Between the feeder's rail and the bracket that carries it we need a stiffening piece. The rail is a shallow tray of thin sheet, 174 wide; the bracket under it is only 100 wide, so the rail's edges hang over by 37 on each side. The feeder's weight enters just there, through the rail's side walls.

Datum: x rearward from the elbow's axis, y from the middle. The bracket's flat top ends at x = 310 and has four M6 threads, at x = 150 and 240, y = ±36. The rail is clamped on top of your piece by the same screws, and runs on behind the bracket with one of the feeder's supports at x = 327. Count 12 kg at 2 g, or 235 N. Dry, dusty, some spatter. 300 a year.

A flat strip, 174 wide and 2.5 thick, has I of only 227 mm⁴ along its length. With both edges folded down by 22 it has about 13,000, over fifty times as much for little more sheet. So I make a channel, open downward, as wide as the rail. Its walls stand right under the rail's own walls, where the load comes in, and they pass outside the narrow bracket.

It runs from x = 84 to 310, the bracket's end, so the rail is backed to within 17 of its rearmost support. Four holes of 6.6 take the clamping screws. The front lower corners are cut away at a slant.

The stress is small. 118 N per side, 37 out from the bracket, bends the floor by 4.4 N m over 226 mm of length, or 19 MPa. DC01 is therefore enough, and it folds cleanly at an inside radius of 2.5. It is laser-cut, bent twice and powder-coated.

The part in CadQuery (millimetres):

```python
"""Feeder saddle. A channel, open downward, that stiffens the rail over the bracket."""

import cadquery as cq

CLEAR = {3: 3.4, 4: 4.5, 5: 5.5, 6: 6.6, 8: 9, 10: 11, 12: 13, 14: 15.5}

FEEDER_Y = 86
RAIL_Z = 97
RAIL_T = 2.5
SADDLE_X, SADDLE_H = (84, 310), 22
RAIL_SCREWS = [(x, y) for x in (150, 240) for y in (-36, 36)]

(x0, x1), t, half = SADDLE_X, RAIL_T, FEEDER_Y + 1
base = cq.Workplane("XY", origin=(x0, 0, RAIL_Z - SADDLE_H))

channel = (
    base.box(x1 - x0, 2 * half, SADDLE_H, centered=(False, True, False))
    .edges("|X and >Z")
    .fillet(2 * t)
)
inside = (
    cq.Workplane("XY", origin=(x0, 0, RAIL_Z - SADDLE_H))
    .box(x1 - x0, 2 * (half - t), SADDLE_H - t, centered=(False, True, False))
    .edges("|X and >Z")
    .fillet(t)
)
corner = (
    cq.Workplane("XZ")
    .polyline([(x0, RAIL_Z - 10), (x0, RAIL_Z - SADDLE_H), (x0 + 14, RAIL_Z - SADDLE_H)])
    .close()
    .extrude(half, both=True)
)

result = (
    channel.cut(inside)
    .cut(corner)
    .copyWorkplane(cq.Workplane("XY", origin=(0, 0, RAIL_Z)))
    .pushPoints(RAIL_SCREWS)
    .hole(CLEAR[6])
)
```
